A quadcopter's body hangs on a carbon shaft, 5.95 mm in diameter, and two of these hold the shaft up from the deck; that makes ten a year. The shaft's centre is 15.5 mm above the deck. Below, the deck is 2.5 mm thick and has two clearance holes for M2 screws, 14 mm apart across the shaft. Above, a cap closes over the shaft with two more M2 screws at the same spacing, and it must be able to draw down and grip. Along the shaft there is room from 29.2 to 37.5 mm from the craft's middle, centred near 33 mm. A bump can push the shaft sideways, or a landing upward, with 42 N. The shaft must neither slip nor turn.

All the shape is in one profile, so it is milled from 6 mm polycarbonate sheet, which is tough enough to take threads and knocks. A laser would char polycarbonate this thick. Six millimetres fits the room along the shaft and leaves 2 mm of wall on each side of an M2 thread.

The top face stops 0.3 mm below the shaft's centre. With the cap made likewise there is a 0.6 mm gap, so the screws pinch the tube before the halves meet.

Pushed sideways, the saddle tries to tip over the edge of its 20 mm foot: 42 x 15.5 / 17 = 38 N on the far screw. The threads are tapped 6.5 mm deep from above and from below. One drilled hole on each side serves both screws, and 3 mm of material stays between it and the shaft.

The part in CadQuery (millimetres):

```python
"""Clamp saddle. X across the shaft, Y up from it."""

import cadquery as cq

BUSH_BORE = 6
SHAFT_D = BUSH_BORE - 0.05  # a 6 mm tube, ground to run in the bushes
ARM_Z = -18  # top of the arms
DECK_T = 2.5
DECK_Z = ARM_Z + DECK_T  # top of the centre deck
CLAMP_T = 6
CLAMP_R = 12
CLAMP_GAP = 0.6
CLAMP_PITCH = 14
CLAMP_TAP = 6.5  # M2 in the saddle, from above and from below


def holes(diameter, y, depth, both=False):
    """The pair of screw holes, from height y downwards (upwards if depth is negative)."""
    return (
        cq.Workplane("XZ", origin=(0, y, CLAMP_T / 2))
        .rarray(CLAMP_PITCH, 1, 2, 1)
        .circle(diameter / 2)
        .extrude(depth, both=both)
    )


saddle = (
    cq.Workplane("XY")
    .polyline([
        (-CLAMP_R, -CLAMP_GAP / 2),
        (-CLAMP_R, -CLAMP_R / 2),
        (2 - CLAMP_R, DECK_Z),
        (CLAMP_R - 2, DECK_Z),
        (CLAMP_R, -CLAMP_R / 2),
        (CLAMP_R, -CLAMP_GAP / 2),
    ])
    .close()
    .extrude(CLAMP_T)
    .edges("|Z exc (>Y or <Y)")
    .fillet(10)
    .cut(cq.Workplane("XY").circle(SHAFT_D / 2).extrude(CLAMP_T))
    .cut(holes(1.6, 0, 2 * CLAMP_R, both=True))
    .cut(holes(2, -CLAMP_GAP / 2, CLAMP_TAP))
    .cut(holes(2, DECK_Z, -CLAMP_TAP))
)

result = saddle
```
